Round the mixer's belt drive goes a removable cover, and this is its side wall. The large pulley is 319 mm across; the motor's, 71 mm across, sits 332.5 mm away and can shift 25 mm either way along a line 29.6° off the line of centres. Two 14 mm posts carry the cover's flat face. From the large pulley's centre, one stands 143 mm towards the motor and 134 to one side, the other 30 mm away from it and 171 to the other side. The posts end 53 mm out from a fixed back plate, which the wall must not rub. No load beyond a knock; 300 a year.

The posts have to stand inside the wall, so they set its size. Round the large pulley I use an outside radius of 192 mm, which leaves 31 mm beside the pulley: room for a 14 mm post with at least 7 mm on either side.

At the motor end the wall must allow for tensioning. It closes 72 mm below the motor shaft with two corners of 55 mm radius and a 40 mm flat between them. With the motor at the bottom of its slots the pulley still clears the wall by about 13 mm. Straight sides join the two ends.

The band is 51 mm wide, 2 mm short of the back plate. Mild steel of 1.5 mm is stiff enough once it's a closed loop welded to the face. It is one laser-cut strip, about 1.55 m long, rolled round. The seam is in the middle of the 40 mm flat, where the ends meet straight and a torch reaches easily. It is painted after welding.

The part in FreeCAD (millimetres):

```python
"""Cover band, lying on the edge that is welded to the face (z = 0).

The origin is on the outside of the 40 mm flat, at its middle; the large pulley's centre is at x = 0, y = 404.5.
"""

from math import atan2, cos, sin, sqrt
import FreeCAD as App
import Part
from FreeCAD import Vector

SHEET = 1.5  # thickness
BELT_CENTRES = 332.5
COVER_R, COVER_LOW_R, COVER_FLAT, COVER_DROP, COVER_SEAM = 192, 55, 40, 72, 0.5
COVER_POST_L = 55
BACK_T = 2
BACK_GAP = 2
COVER_W = COVER_POST_L - BACK_T - BACK_GAP
COVER_RISE = BELT_CENTRES + COVER_DROP - COVER_LOW_R
COVER_SIDE = sqrt(COVER_RISE**2 + (COVER_FLAT / 2) ** 2 - (COVER_R - COVER_LOW_R) ** 2)
COVER_TURN = atan2(COVER_RISE, -COVER_FLAT / 2) - atan2(COVER_R - COVER_LOW_R, COVER_SIDE)  # radians


def loop(inset):
    """The solid inside one face of the bent sheet, inset from the outer face."""
    low_r, high_r = COVER_LOW_R - inset, COVER_R - inset
    x, low_y, high_y = COVER_FLAT / 2, COVER_LOW_R, COVER_LOW_R + COVER_RISE
    mid = Vector(x + low_r * sin(COVER_TURN / 2), low_y - low_r * cos(COVER_TURN / 2), 0)
    low = Vector(x + low_r * sin(COVER_TURN), low_y - low_r * cos(COVER_TURN), 0)
    high = Vector(high_r * sin(COVER_TURN), high_y - high_r * cos(COVER_TURN), 0)
    flat_left, flat_right = Vector(-x, inset, 0), Vector(x, inset, 0)
    mid_left = Vector(-mid.x, mid.y, 0)
    low_left = Vector(-low.x, low.y, 0)
    high_left = Vector(-high.x, high.y, 0)
    curves = [
        Part.LineSegment(flat_left, flat_right),
        Part.Arc(flat_right, mid, low),
        Part.LineSegment(low, high),
        Part.Arc(high, Vector(0, high_y + high_r, 0), high_left),
        Part.LineSegment(high_left, low_left),
        Part.Arc(low_left, mid_left, flat_left),
    ]
    wire = Part.Wire([curve.toShape() for curve in curves])
    return Part.Face(wire).extrude(Vector(0, 0, COVER_W))


seam = Part.makeBox(COVER_SEAM, 3 * SHEET, COVER_W, Vector(-COVER_SEAM, -SHEET, 0))

band = loop(0).cut(loop(SHEET)).cut(seam)

result = band
Part.show(result)
```
